A catering machine of about 460 kg, loaded, stands on levelling feet with M12 stems, and this plate joins a foot to the frame. Three of the four in each machine close the end of a 40 × 40 × 2 mm box tube with 3 mm corners; the fourth lies under the wall of the same tube, where a 22 mm hole leaves room for the nut. An M12 nut, 18 mm across flats, sits on the plate's upper face on the tube's axis, an uneven floor can put 3 kN on one foot, the floor is washed daily, and 240 plates are needed a year.

The stem pushes the nut up, away from the plate, so the nut is welded on, and the plate carries the load to the tube's walls in bending. Taken as a strip between two walls 38 mm apart, with the force spread over the nut, it sees 3,000 × (38/4 − 18/8) = 21.8 N m. At the hole, 26.5 mm of width is left. In 6 mm 304 that gives 137 MPa against a yield of 205; 4 mm would give 308 and bend.

The outline is the tube's own, 40 × 40 mm with 3 mm corners, so nothing sticks out to catch dirt or a mop, and the weld runs round the edge. The hole is 13.5 mm, which clears the M12 stem. The plate is a plain laser-cut blank with no second operation, and stainless because it stands in wash water.

CAD program (CadQuery, mm):

```python
"""Foot plate."""

import cadquery as cq

CLEAR = {3: 3.4, 4: 4.5, 5: 5.5, 6: 6.6, 8: 9, 10: 10.5, 12: 13.5}  # clearance holes

half = 20

result = (
    cq.Workplane("XY")
    .workplane(offset=-6)
    .rect(2 * half, 2 * half)
    .extrude(6)
    .edges("|Z")
    .fillet(3)
    .faces(">Z")
    .workplane(origin=(0, 0, 0))
    .hole(CLEAR[12])
)
```
